We need a tensioner for a short chain drive that runs both ways in a closed, greased case. Datum is the driving shaft.

- Driven shaft: 182 mm away. Sprockets have 13 and 20 teeth; the chain is 04C, 74 pitches, with 0.85 mm of slack in its length.
- Walls: straight, tangent to radii of 17.3 mm round the driving shaft and 24.3 mm round the driven one. A taut chain runs 1 mm from them.
- Notch: each wall has one, 3.2 mm wide and 2.6 mm deep, its far edge 56 mm along the wall from the driving shaft.
- Depth of the case: 18 mm. The chain runs to one side of its middle.

Either strand may pull, with up to 600 N. The loose one should be pressed inward with 2 to 5 N and never reach the wall. One tensioner per strand, 1,200 a year.

Only 1 mm lies between a pulling chain and the wall, so the tensioner must flatten to almost nothing. That calls for a bowed blade of 0.2 mm strip, in 301 spring steel, laser-cut, formed and rolled.

As fitted it is an arc of 108 mm radius over 40 degrees, which stands about 7 mm off the wall and takes up the loose strand. It is rolled 70 degrees further than it sits, to a free radius of about 39 mm, for an estimated 2.5 N. Pressed flat, it sees 190,000 × 0.2 / (2 × 39) = 490 MPa, which hard 301 bears.

One end turns back through 150 degrees into a hook for the notch. The other must slide as the bow flattens, so it ends in a ski turned up 15 degrees. Bends have a 1 mm inner radius. The blade is 17.6 mm wide: it nearly fills the case, so it can't wander from under the chain.

The part in CadQuery (millimetres):

```python
"""Leg blade, drawn as fitted, not as rolled.

The origin is the far edge of the notch, not the driving shaft: x runs along the wall toward the driven shaft,
y toward the chain, and z = 0 is the middle of the case.
"""

import math
import cadquery as cq

BLADE_T = 0.2
BLADE_BEND = 1
BLADE_FLAT = 1.5
BLADE_TIP = 0.3
HOOK_TURN = 150
SKI_TURN = 15
LEG_BLADE = (56, 108, 20, 17.6)


def polar(r, angle, centre=(0, 0)):
    return centre[0] + r * math.cos(math.radians(angle)), centre[1] + r * math.sin(math.radians(angle))


def blade(_, bow, half, width):
    """A chain tensioner: hooked in the wall at one end, it slides on a ski at the other, and lies flat while its strand pulls."""
    bend, edge = BLADE_BEND + BLADE_T / 2, polar(BLADE_T / 2, 90 + half)

    # Centres of the four bends
    hook = polar(bend, half - 90, edge)
    eye = (hook[0] - 2 * bend, hook[1] - BLADE_TIP)
    rise = polar(BLADE_FLAT, half, edge)
    arch = polar(bow + BLADE_T / 2, half - 90, rise)
    fall = polar(
        BLADE_FLAT - (BLADE_BEND + BLADE_T) * math.tan(math.radians(half / 2)),
        -half,
        polar(bow + BLADE_T / 2, 90 - half, arch),
    )
    ski = polar(bend, 90 - half, fall)

    def side(offset):
        """Start, middle and end of each bend, from the eye to the ski, on one side of the strip."""
        bends = [
            (eye, bend - offset, -HOOK_TURN, 0),
            (hook, bend + offset, 180, 90 + half),
            (arch, bow + BLADE_T / 2 + offset, 90 + half, 90 - half),
            (ski, bend - offset, -90 - half, SKI_TURN - 90),
        ]
        return [[polar(r, a, c) for a in (start, (start + end) / 2, end)] for c, r, start, end in bends]

    upper = side(BLADE_T / 2)
    lower = [points[::-1] for points in reversed(side(-BLADE_T / 2))]

    spring = cq.Workplane("XY", origin=(0, 0, -width / 2))
    spring = spring.moveTo(*polar(BLADE_TIP, -90 - HOOK_TURN, upper[0][0]))
    for start, middle, end in upper:
        spring = spring.lineTo(*start).threePointArc(middle, end)
    spring = spring.lineTo(*polar(BLADE_TIP, SKI_TURN, upper[-1][2]))
    spring = spring.lineTo(*polar(BLADE_TIP, SKI_TURN, lower[0][0]))
    for start, middle, end in lower:
        spring = spring.lineTo(*start).threePointArc(middle, end)
    spring = spring.lineTo(*polar(BLADE_TIP, -90 - HOOK_TURN, lower[-1][2]))
    return spring.close().extrude(width)


result = blade(*LEG_BLADE)
```
